The head of a folding camera quadcopter needs a closed top, 300 a year, for dry outdoor use; heights count from the body's lower rim, and the front faces -y. It sits on a hub ring 61.6 mm across that ends at 155.6 mm, with M2 inserts at 145 mm on 67.5° and every 90°, and shares the 68 mm wall with a collar whose tabs rise from 134 to 150 mm on 45° arcs from 0° and every 90°. At the front, collar and ring are open from 144.6 mm up, 18 and 14 mm wide; at the rear, the ring has a 6 mm notch from 150 mm up. Under it hang boards on M3 screws (30.5 mm square) and M2 screws (20 mm square); a 14 mm camera with an 11.2 mm lens, reaching 10.5 mm forward, tilts from 0 to 53° about a point 23 mm forward and 161 mm up, a 14 mm square heat sink must reach the air, a USB-C plug of 12.4 x 6.5 mm enters at the front above a board at 145.2 mm, and two antennas with 3.4 mm stems leave, one upward at 53°, one rearward at 153.3 mm.

Openings shape most of this part, which starts as a plain 2.4 mm lid with four wall tabs that mesh with the collar's. Each tab takes a recessed M2 screw into the hub. ABS, filament-printed with the hood upward, keeps the supports to the inside, the seams and the small antenna boss at the rear.

The camera stands partly above the lid, so a rounded hood with a 1.5 mm wall covers it and is trimmed flush with the 68 mm wall. The lens tilts in a slot 13.4 mm wide, 1.1 mm clear a side. Below it a window 18 mm wide passes the USB plug and lets in cooling air. A square hole 15.2 mm wide lets the heat sink stand through the lid.

Both antenna stems have 0.15 mm a side for glue. The slanted one gets a socket under the lid for length, and a shallow upright hole takes off its feather edge. Four 2 mm bosses lift the M3 screw heads.

The model, in CadQuery:

```python
"""Cap."""

import math
import cadquery as cq

TUBE_D = 68
TUBE_BORE = 62
TUBE_R, BORE_R = TUBE_D / 2, TUBE_BORE / 2
GLUE_GAP = 0.15  # a side
SEAM = 0.3
ARM_ANGLES = (45, 135, 225, 315)
M3_CLEAR = 3.4
M2_CLEAR = 2.4
REAR = 90
COLLAR_TOP = 134
TAB_TOP, TAB_ARC = 150, 45
CAP_TOP, LID_T = 158, 2.4
LID_UNDER = CAP_TOP - LID_T
CAP_SCREW_Z, CAP_SCREW_R, CAP_SCREW_RECESS = 145, 32, 4.2
CAP_SCREW_ANGLES = tuple(TAB_ARC / 2 + TAB_ARC * k for k in range(8))
WINDOW_W, WINDOW_Z = 18, 144.6  # passes a USB-C plug of 12.4 x 6.5
HOOD_Y, HOOD_Z, HOOD_R, HOOD_DEPTH, HOOD_T = -24, 157, 15.8, 13, 1.5
LENS_SLOT_W, LENS_SLOT_RISE = 13.4, 50
STACK_PITCH, RADIO_PITCH = 30.5, 20  # the 30.5 M3 and 20 M2 board patterns
STACK_BOSS_D, STACK_BOSS_H = 6, 2
VENT_X, VENT_L, VENT_W = 19.7, 2.6, 1.6
CAMERA_Y = -23
CAMERA_Z = 161
SINK_W = 14
DIPOLE_Y = 39
DIPOLE_Z = 153.3
DIPOLE_STEM_D, DIPOLE_TEE, DIPOLE_BOSS_D = 3.4, (9, 5, 5), 6
WHIP_AT = (-2.4, 22, CAP_TOP)
WHIP_RISE = 53
WHIP_SLEEVE_D = 3.4
WHIP_ROOT = 6
WHIP_SOCKET_D = 6.2  # under the lid


def polar(r, angle, z=0):
    return cq.Vector(r * math.cos(math.radians(angle)), r * math.sin(math.radians(angle)), z)


def facing(angle, r, z=0):
    """The workplane that looks outward at that bearing: x runs round the tube, y up."""
    return cq.Workplane(cq.Plane(polar(r, angle, z), polar(1, angle + 90), polar(1, angle)))


def hooded_body(wall, trim_r, bottom, top):
    """A round body with the camera hood on it: an egg about Y, trimmed flush with the wall."""
    middle = (0, HOOD_Y, HOOD_Z)
    egg = (
        cq.Workplane("XY", origin=middle)
        .ellipseArc(HOOD_R - wall, HOOD_DEPTH - wall, -90, 90, startAtCurrent=False)
        .close()
        .revolve(180, (0, 0, 0), (0, -1, 0))
    )
    skirt = (
        cq.Workplane("XY", origin=middle)
        .ellipse(HOOD_R - wall, HOOD_DEPTH - wall)
        .extrude(LID_UNDER - HOOD_Z)
    )
    return (
        cq.Workplane("XY", origin=(0, 0, bottom))
        .rect(2 * TUBE_D, 2 * TUBE_D)
        .extrude(top - bottom)
        .union(egg.union(skirt))
        .intersect(cq.Workplane("XY").circle(trim_r).extrude(2 * CAP_TOP))
    )


WHIP_PLANE = cq.Plane(
    origin=WHIP_AT,
    xDir=(0, 1, 0),
    normal=(-math.cos(math.radians(WHIP_RISE)), 0, math.sin(math.radians(WHIP_RISE))),
)

cap = hooded_body(0, TUBE_R, COLLAR_TOP + SEAM, CAP_TOP).cut(
    hooded_body(HOOD_T, BORE_R, COLLAR_TOP - 1, LID_UNDER)
)

# The interlocking wall tabs of collar and cap, half a seam short at each side
gap = math.degrees(SEAM / 2 / TUBE_R)
for angle in ARM_ANGLES:
    start, end = polar(TUBE_D, angle - TAB_ARC - gap), polar(TUBE_D, angle + gap)
    cap = cap.cut(
        cq.Workplane("XY", origin=(0, 0, COLLAR_TOP - 1))
        .polyline([(0, 0), (start.x, start.y), (end.x, end.y)])
        .close()
        .extrude(TAB_TOP + SEAM - COLLAR_TOP + 1)
    )

whip_socket = (
    cq.Workplane(WHIP_PLANE)
    .circle(WHIP_SOCKET_D / 2)
    .extrude(-WHIP_ROOT)
    .intersect(cq.Workplane("XY").circle(TUBE_R).extrude(CAP_TOP))
)
stack_bosses = (
    cq.Workplane("XY", origin=(0, 0, CAP_TOP))
    .rarray(STACK_PITCH, STACK_PITCH, 2, 2)
    .circle(STACK_BOSS_D / 2)
    .extrude(STACK_BOSS_H)
)
cap = cap.union(whip_socket).union(stack_bosses)

# Slot in which the lens tilts, and the window for cooling air and the USB plug
rise = math.radians(LENS_SLOT_RISE)
lens_slot = (
    cq.Workplane(cq.Plane((0, CAMERA_Y, CAMERA_Z), (1, 0, 0), (0, -math.cos(rise), math.sin(rise))))
    .moveTo(-LENS_SLOT_W / 2, 0)
    .threePointArc((0, LENS_SLOT_W / 2), (LENS_SLOT_W / 2, 0))
    .lineTo(LENS_SLOT_W / 2, -HOOD_R)
    .lineTo(-LENS_SLOT_W / 2, -HOOD_R)
    .close()
    .extrude(HOOD_R)
)
cap = cap.cut(lens_slot)
for width, top in ((WINDOW_W, LID_UNDER), (LENS_SLOT_W, CAMERA_Z)):
    cap = cap.cut(
        facing(270, BORE_R - 3, WINDOW_Z).box(width, top - WINDOW_Z, 7, centered=(True, False, False))
    )

for angle in CAP_SCREW_ANGLES[1::2]:
    cap = cap.cut(facing(angle, TUBE_R, CAP_SCREW_Z).circle(M2_CLEAR / 2).extrude(-4))
    cap = cap.cut(
        facing(angle, TUBE_R, CAP_SCREW_Z).circle(CAP_SCREW_RECESS / 2).extrude(CAP_SCREW_R - TUBE_R)
    )

lid_holes = (
    cq.Workplane("XY", origin=(0, 0, LID_UNDER))
    .rarray(STACK_PITCH, STACK_PITCH, 2, 2)
    .circle(M3_CLEAR / 2)
    .rarray(RADIO_PITCH, RADIO_PITCH, 2, 2)
    .circle(M2_CLEAR / 2)
    .rarray(2 * VENT_X, STACK_PITCH, 2, 2)
    .slot2D(VENT_L, VENT_W)
    .extrude(LID_T + STACK_BOSS_H)
)
sink_opening = (  # the transmitter's heat sink stands in it
    cq.Workplane("XY", origin=(0, 0, LID_UNDER))
    .rect(SINK_W + 1.2, SINK_W + 1.2)
    .extrude(LID_T + STACK_BOSS_H)
    .edges("|Z")
    .fillet(1)
)
cap = cap.cut(lid_holes).cut(sink_opening)

# Socket of the receiver's antenna
dipole_r = DIPOLE_Y - DIPOLE_TEE[1] / 2
cap = cap.union(facing(REAR, dipole_r, DIPOLE_Z).circle(DIPOLE_BOSS_D / 2 - 0.1).extrude(-3.5))
cap = cap.cut(
    facing(REAR, dipole_r, DIPOLE_Z).circle(DIPOLE_STEM_D / 2 + GLUE_GAP).extrude(BORE_R - DIPOLE_Y)
)
cap = cap.cut(
    cq.Workplane(WHIP_PLANE).circle(WHIP_SLEEVE_D / 2 + GLUE_GAP).extrude(WHIP_ROOT, both=True)
)
# A shallow upright hole takes off the slanted one's feather edge
cap = cap.cut(
    cq.Workplane("XY", origin=WHIP_AT)
    .moveTo(LID_T / 2 / math.tan(math.radians(WHIP_RISE)), 0)
    .circle(WHIP_SLEEVE_D / 2 + GLUE_GAP + 0.05)
    .extrude(-LID_T / 3)
)

result = cap
```
